Hold down a pair of sealed batteries in an indoor vehicle, and give the main fuse a place on top of them.

All sizes are from the pair's centre, on the floor of their tray. The batteries reach 198 mm to each side and are 170 mm high. Their terminals, 16 mm across, stand 66 mm forward of the centre and must stay free. The tray lies flat beyond the batteries' ends; M6 threads under it are 221 mm to each side, 13 mm before and behind.

Foam pads, 6 mm thick and 40 x 46 mm, are stuck on top, 170 mm to each side. They hold best when squeezed by about a quarter. The fuse holder needs two M4 threads, 70 mm apart.

In a hard stop while turning, the pair pushes sideways with up to 80 N. One per vehicle, 30 vehicles a year.

One folded strip does all three jobs: it presses on the pads, closes the ends and carries the fuse. It is 3.04 mm DC01, 50 mm wide, laser-cut, folded feet first and zinc plated.

The underside is 174.4 mm up, so the 6 mm pads are squeezed to 4.4 mm, or 27%. That takes up the batteries' tolerance without bearing hard on their lids. The legs stand 2.5 mm off the batteries' ends. If one leg alone took 80 N at half height, it would see 80 x 85 = 6.8 N·m over 77 mm³: 88 MPa.

At 50 mm wide the strip covers the pads and stays 33 mm clear of the terminals. Feet reach out to 233 mm, with two 6.6 mm holes each.

The fuse's threads are pressed-in M4 nuts in 5.4 mm holes, 70 mm apart. They stand 2 mm below the strip, inside the gap that the foam keeps open.

The model, in build123d:

```python
"""Battery strap."""

from build123d import *

BRACKET_T = 3.04
CLEAR = {3: 3.4, 4: 4.5, 5: 5.5, 6: 6.6, 8: 9}  # clearance holes by thread
CLINCH = {3: (4.2, 6.3, 1.5), 4: (5.4, 7.9, 2), 6: (8.7, 11, 4)}  # self-clinching nuts: shank, body, height
BATTERY = (197, 165, 170)
BATTERY_GAP = 2
BATTERY_X = BATTERY[0] + BATTERY_GAP
STRAP_W = 50
STRAP_FOOT = 34
FUSE_PITCH = 70
FOAM_GAP = 4.4
STRAP_BOLTS = [(s * (BATTERY_X + 22), y) for s in (-1, 1) for y in (-13, 13)]
X, Y, Z = Vector(1, 0, 0), Vector(0, 1, 0), Vector(0, 0, 1)


def folded(points, t, r):
    """Section of folded sheet: one skin follows the points, and the metal lies to their left."""
    skin = [Vector(*p) for p in points]
    normals = [Z.cross(b - a).normalized() for a, b in zip(skin, skin[1:])]
    mitres = [normals[0], *((a + b) / (1 + a.dot(b)) for a, b in zip(normals, normals[1:])), normals[-1]]
    other = [p + m * t for p, m in zip(skin, mitres)]
    with BuildSketch() as section:
        Polygon(*skin, *other[::-1], align=None)
        for k in range(1, len(skin) - 1):
            inner, outer = (other[k], skin[k]) if normals[k - 1].cross(normals[k]).Z > 0 else (skin[k], other[k])
            fillet(section.vertices().sort_by_distance(outer)[0], r + t)
            fillet(section.vertices().sort_by_distance(inner)[0], r)
    return section.sketch


def fold(axis, start, end, points, t, r=None):
    """Folded sheet that runs along x (points are y, z), y (x, z) or z (x, y)."""
    plane, way = {"x": (Plane.YZ, X), "y": (Plane.XZ, Y), "z": (Plane.XY, Z)}[axis]
    extrude(Pos(way * start) * (plane * folded(points, t, r or t)), amount=end - start, dir=way)


def holes(plane, points, d, depth=None):
    with Locations(plane), Locations(*points):
        Hole(d / 2, depth)


def sides(x, ys):
    return [(s * x, y) for s in (-1, 1) for y in ys]


x, top = BATTERY_X + BRACKET_T / 2, BATTERY[2] + FOAM_GAP
with BuildPart() as part:
    fold("y", -STRAP_W / 2, STRAP_W / 2, [(-BATTERY_X - STRAP_FOOT, 0), (-x, 0), (-x, top), (x, top), (x, 0), (BATTERY_X + STRAP_FOOT, 0)], BRACKET_T)
    holes(Plane.XY, STRAP_BOLTS, CLEAR[6])
    holes(Plane.XY, sides(FUSE_PITCH / 2, [0]), CLINCH[4][0])

result = part.part
```
